The deck is the top of a six-wheel classroom robot car. It joins two side frames and carries the electronics. Datum: its middle, x right, y forward, in mm.

- Side frames, from below: tabs 20 long and 3 thick at x ±55 and ±77, y -2; cross tabs 7 x 3 at x ±66, y -2. M3 screws at (±77, -27), (±77, 23), (±55, 23).
- Sensor bracket, on top: tabs 5 x 3 at x ±6.5, y 94.5; M3 screw between them.
- Three driver boards, 43 square, holes on 37 square, at x -50, 0, 50, y -47.5.
- Uno controller, long side forward, holes at (24.2, 25), (-24.1, 26.2), (19.1, 77), (-8.9, 77).
- Micro servo at (0, 107): body 22.5 long, screws 28 apart.
- Room for a 75 x 40 battery pack.
- Twelve 1.2 mm leads come up at (0, -2).
- Load: 15 N down at (0, -47.5). The frames support it from y -30 to 30.
- Stay within the tyres: x ±110, y -140 to 150.
- Pupils must see where boards go. Dry rooms; 300 a year.

Everything here is a flat pattern of holes, so one laser-cut sheet of 3 mm MDF does it, with no tooling for 300 a year. The same machine engraves the board outlines, 0.45 wide and 0.3 deep.

The plate is 170 x 235 mm. That leaves 6 mm from the outer slots to the edge, and 48 mm behind the drivers for the battery.

Tab slots are 0.3 mm larger than their tabs. Frame screws get 3.4 mm holes and boards 3.5 mm. The leads share one 19 x 10.5 mm opening; twelve side by side take under 16 mm.

Across that opening, 15 N in mid-span of 110 mm gives 412 N mm. Of the 60 mm that the frames support, 49.5 mm is left, so the stress is 5.6 MPa, against 18 MPa allowed for short loads in MDF.

The load's overhang behind the frames adds about 1 MPa.

Spare holes and slots take accessories, ties and wires.

The model, in FreeCAD:

```python
"""Deck."""

import FreeCAD as App
import Part
from FreeCAD import Vector

SHEET = 3
SLOT_PLAY = 0.3
M3_HOLE = 3.4  # ISO 273 medium
ENGRAVE_WIDTH, ENGRAVE_DEPTH = 0.45, 0.3
LEG_GAP = 19
PLATE_OFFSET = (LEG_GAP + SHEET) / 2
FRAME_X = 66
DECK_W, DECK_L, DECK_R = 170, 235, 4
FRAME_Y = -2
FRAME_TAB, SPACER_TAB = 20, 7
FRAME_SCREW = 25  # before and behind the tab
BOARD_HOLE = 3.5
CABLE_OPENING = (19, 10.5)
WINDOW, WINDOW_AT = (13, 19), (66.5, -84.5)
DRIVER, DRIVER_HOLES, DRIVER_PITCH, DRIVER_Y = 43, 37, 50, -47.5  # L298N module
UNO_AT = (26.7, 11)  # Arduino Uno R3; its own x runs forward
UNO_OUTLINE = [(0, 0), (66, 0), (66, 2.5), (68.6, 5.1), (68.6, 37.8), (66, 40.4), (66, 53.3), (0, 53.3)]
UNO_HOLES = [(14, 2.5), (15.2, 50.8), (66, 7.6), (66, 35.6)]
SIDE_GRID_AT, SIDE_GRID_PITCH = (54.5, 54), 38
REAR_GRID_AT, REAR_GRID_PITCH = (8.5, -92), (30, 14.5)
BETWEEN_Y, BETWEEN_PITCH = -50, 27
SPARE_HOLES = [(-17.5, -22), (10.5, -22)]
TAIL_HOLE, TAIL_PITCH, TAIL_Y = 4, 7.5, -112
TIE_SLOT, TIE_X, TIE_Y = (11, 4), (29, 79), 46
CROSS_SLOT, CROSS_SLOT_X, CROSS_SLOT_Y = (16.5, 3.5), (-62, 47), 29.5
WIRE_SLOT, WIRE_SLOTS_AT = (10.5, 5), [(38, -60.5), (-36, -88.5), (23, -99)]
SERVO_CUTOUT, SERVO_Y, SERVO_SCREWS = (23, 15), 107, 28  # SG90 micro servo
SERVO_HOLE = 2.2
BRACKET_Y = 94.5
STEM_W, STEM_TAB = 18, 5
STEM_TAB_PITCH = STEM_W - STEM_TAB
SIDES = {"left": -1, "right": 1}


def grid(center, pitch_x, pitch_y, count_x, count_y):
    """The points of a grid centred on a point."""
    return [(center[0] + (i - (count_x - 1) / 2) * pitch_x,
             center[1] + (j - (count_y - 1) / 2) * pitch_y)
            for i in range(count_x) for j in range(count_y)]


def holes(diameter, points):
    return [Part.makeCylinder(diameter / 2, SHEET, Vector(x, y, 0)) for x, y in points]


def rectangles(width, height, points):
    return [Part.makeBox(width, height, SHEET, Vector(x - width / 2, y - height / 2, 0))
            for x, y in points]


def slots(width, height, points):
    return rectangles(width + SLOT_PLAY, height + SLOT_PLAY, points)


def round_slots(width, height, points, rotation=0):
    r = height / 2
    c = width / 2 - r
    wire = Part.Wire([
        Part.LineSegment(Vector(-c, -r, 0), Vector(c, -r, 0)).toShape(),
        Part.Arc(Vector(c, -r, 0), Vector(c + r, 0, 0), Vector(c, r, 0)).toShape(),
        Part.LineSegment(Vector(c, r, 0), Vector(-c, r, 0)).toShape(),
        Part.Arc(Vector(-c, r, 0), Vector(-c - r, 0, 0), Vector(-c, -r, 0)).toShape(),
    ])
    body = Part.Face(wire).extrude(Vector(0, 0, SHEET))
    body.rotate(Vector(0, 0, 0), Vector(0, 0, 1), rotation)
    return [body.translated(Vector(x, y, 0)) for x, y in points]


def on_uno(points):
    return [(UNO_AT[0] - y, UNO_AT[1] + x) for x, y in points]


def board_outlines():
    """The places of the three drivers and the controller."""
    h = DRIVER / 2
    outlines = [[(x - h, y - h), (x + h, y - h), (x + h, y + h), (x - h, y + h)]
                for x, y in grid((0, DRIVER_Y), DRIVER_PITCH, 0, 3, 1)]
    outlines.append(on_uno(UNO_OUTLINE))
    return [Part.Face(Part.makePolygon([Vector(x, y, 0) for x, y in points + points[:1]]))
            for points in outlines]


DECK_SCREWS = [(side * (FRAME_X + across * PLATE_OFFSET), FRAME_Y + along * FRAME_SCREW)
               for side in SIDES.values() for across, along in ((1, -1), (1, 1), (-1, 1))]


def deck_blank():
    blank = Part.makeBox(DECK_W, DECK_L, SHEET, Vector(-DECK_W / 2, -DECK_L / 2, 0))
    corners = [e for e in blank.Edges if e.BoundBox.ZLength > SHEET / 2]
    blank = blank.makeFillet(DECK_R, corners)

    # side frames and sensor bracket
    cuts = round_slots(*CABLE_OPENING, [(0, FRAME_Y)])
    for frame in grid((0, FRAME_Y), 2 * FRAME_X, 0, 2, 1):
        cuts += slots(SPACER_TAB, SHEET, [frame])
        cuts += slots(SHEET, FRAME_TAB, grid(frame, 2 * PLATE_OFFSET, 0, 2, 1))
    cuts += slots(STEM_TAB, SHEET, grid((0, BRACKET_Y), STEM_TAB_PITCH, 0, 2, 1))
    cuts += holes(M3_HOLE, DECK_SCREWS + [(0, BRACKET_Y)])

    # boards
    for driver in grid((0, DRIVER_Y), DRIVER_PITCH, 0, 3, 1):
        cuts += holes(BOARD_HOLE, grid(driver, DRIVER_HOLES, DRIVER_HOLES, 2, 2))
    cuts += holes(BOARD_HOLE, on_uno(UNO_HOLES) + SPARE_HOLES)

    # accessories
    for side in grid((0, SIDE_GRID_AT[1]), 2 * SIDE_GRID_AT[0], 0, 2, 1):
        cuts += holes(BOARD_HOLE, grid(side, SIDE_GRID_PITCH, SIDE_GRID_PITCH, 2, 2))
    cuts += holes(BOARD_HOLE, grid((0, BETWEEN_Y), DRIVER_PITCH, BETWEEN_PITCH, 2, 2))
    cuts += holes(BOARD_HOLE, grid(REAR_GRID_AT, *REAR_GRID_PITCH, 3, 3))
    cuts += holes(TAIL_HOLE, grid((0, TAIL_Y), TAIL_PITCH, 0, 3, 1))
    cuts += rectangles(*SERVO_CUTOUT, [(0, SERVO_Y)])
    cuts += holes(SERVO_HOLE, grid((0, SERVO_Y), SERVO_SCREWS, 0, 2, 1))

    # cable ways
    cuts += rectangles(*WINDOW, grid((0, WINDOW_AT[1]), 2 * WINDOW_AT[0], 0, 2, 1))
    cuts += round_slots(*TIE_SLOT, [(side * x, TIE_Y) for side in SIDES.values() for x in TIE_X], rotation=90)
    cuts += round_slots(*CROSS_SLOT, [(x, CROSS_SLOT_Y) for x in CROSS_SLOT_X])
    cuts += round_slots(*WIRE_SLOT, WIRE_SLOTS_AT, rotation=90)
    return blank.cut(cuts)


engraving = []
for place in board_outlines():
    outer = place.makeOffset2D(ENGRAVE_WIDTH / 2, join=2)
    inner = place.makeOffset2D(-ENGRAVE_WIDTH / 2, join=2)
    groove = outer.extrude(Vector(0, 0, ENGRAVE_DEPTH)).cut(inner.extrude(Vector(0, 0, ENGRAVE_DEPTH)))
    engraving.append(groove.translated(Vector(0, 0, SHEET - ENGRAVE_DEPTH)))

result = deck_blank().cut(engraving)
Part.show(result)
```
